The terrain radar of a spraying drone looks straight down from beside one front leg. This part holds it on the flat top of a plastic bracket on that leg.

Positions are seen from above, in millimetres from the radar's centre:
- The radar, 60 (x) by 56 (y) and 20 high, weighs 85 g and hangs underneath. Its M3 threads are at (-22, 0) and (22, 0).
- Two leads leave its top at (0, -20) and (-22, 16). They already carry plugs about 13 mm across.
- The bracket offers M4 bolts at (42, 34) and (16.6, 86.7).
- A folded nozzle rod passes beyond x = 52, so that space stays free.
- Shocks of 3 g; rain, chemicals and hosing.
- 200 a year.

Radar top and bracket top can share one level, so a flat plate does the job: 2 mm 6061, laser-cut and anodised, with no bend to set the radar's aim wrong.

A field of 64 x 60 mm covers the radar. From it a tapering arm runs to the far bolt at (16.6, 86.7), past the near one at (42, 34). The edge stops at x = 49, 3 mm short of the folded rod's way.

At 3 g the radar pulls with 2.5 N, 54 mm from the near bolt. Even a 30 mm wide strip of this sheet would see only about 7 MPa.

The plugs would not pass a small hole. Each lead therefore gets a 7 mm slot that is open at the plate's edge, and slips in sideways. Bolt holes are 4.5 mm, and the radar's 3.4 mm.

CAD program (build123d, mm):

```python
"""Radar plate. Bolted on the front left holder; the radar's leads slip in by open slots.

The origin lies at the leg: the radar's centre is at (-45, -108.9), and the plate's underside on z = 0.
"""

import functools
import math
from build123d import *

MOTOR_SQUARE = 1280
ARM_ANGLE = 38
COS_ARM, SIN_ARM = math.cos(math.radians(ARM_ANGLE)), math.sin(math.radians(ARM_ANGLE))
MOTOR_U = MOTOR_SQUARE / 2 / COS_ARM  # u runs along an arm, from where its axis crosses the middle plane
ARM_Y = MOTOR_SQUARE / 2 - MOTOR_U * SIN_ARM
ARM_L = 500
HINGE_U = MOTOR_U - ARM_L
CLEAR_M3 = 3.4
CLEAR_M4 = 4.5
DECK_T = 2
PIVOT = (-10, -31)
LEG_X = 193
LEG_Y = 215
LEG_LEAN = 11.4
SIN_LEG = math.sin(math.radians(LEG_LEAN))
HOLDER_S = 256
JAW_ROOT = -88
BRACE_END = 24
BRACE_BOLT = 12
RADAR_AT = (-140, 18)
RADAR_LEADS = [(-140, 38), (-162, 2)]
PLATE_BOLT = (-98, -16)


def on_arm(u, v=0, side=1):
    """A point of a deck, u along the arm and v across it toward the body's end."""
    return side * (u * COS_ARM - v * SIN_ARM), ARM_Y + u * SIN_ARM + v * COS_ARM


def rounded(points):
    """A closed outline through (x, y) or (x, y, corner radius)."""
    with BuildSketch(mode=Mode.PRIVATE) as sketch:
        turn = sum(a[0] * b[1] - a[1] * b[0] for a, b in zip(points, [*points[1:], points[0]]))
        Polygon(*[p[:2] for p in (points if turn > 0 else points[::-1])], align=None)
        for x, y, radius in (p for p in points if len(p) > 2):
            fillet(sketch.vertices().sort_by_distance((x, y, 0))[0], radius)
    return sketch.sketch


HOLDER_X = LEG_X + HOLDER_S * SIN_LEG
FOLDED = on_arm(HINGE_U + PIVOT[0] - PIVOT[1])  # the axis of a folded arm
COLLAR = Rot(0, 0, -ARM_ANGLE)  # a holder's x runs along its arm; in this frame x points outward, as the leg leans
FORK = Pos((COLLAR * Pos(FOLDED[0] - HOLDER_X, FOLDED[1] - LEG_Y)).position)
BRACE_HOLE_X = -BRACE_END - BRACE_BOLT


def on_fork(u, v, *radius, hand=1):
    """A point of a holder, from the axis of the folded tube: u along the arm, v away from the leg."""
    return (FORK.position.X + u, hand * (FORK.position.Y + v), *radius)


PAIR_60, PAIR_44 = ([(-p / 2, 0), (p / 2, 0)] for p in (60, 44))

(u, v), at = RADAR_AT, functools.partial(on_fork, hand=-1)
with BuildPart() as part:
    with BuildSketch():
        add(rounded([at(*p) for p in ((u - 32, v - 30, 8), (u - 32, v + 30, 8), (u + 32, v + 30, 8), (JAW_ROOT - 3, 4, 8), (JAW_ROOT - 3, -26, 8), (-116, -78, 5), (-134, -74, 5), (u, v - 30, 8))]))
        with Locations((BRACE_HOLE_X * COS_ARM, BRACE_HOLE_X * SIN_ARM), at(*PLATE_BOLT)):
            Circle(CLEAR_M4 / 2, mode=Mode.SUBTRACT)
        with Locations(*[at(u + x, v) for x, _ in PAIR_44]):
            Circle(CLEAR_M3 / 2, mode=Mode.SUBTRACT)
        for (a, b), (du, dv) in zip(RADAR_LEADS, ((0, 12), (-12, 0))):
            SlotCenterPoint(at(a + du, b + dv), at(a, b), 7, mode=Mode.SUBTRACT)
    extrude(amount=DECK_T)

result = part.part
```
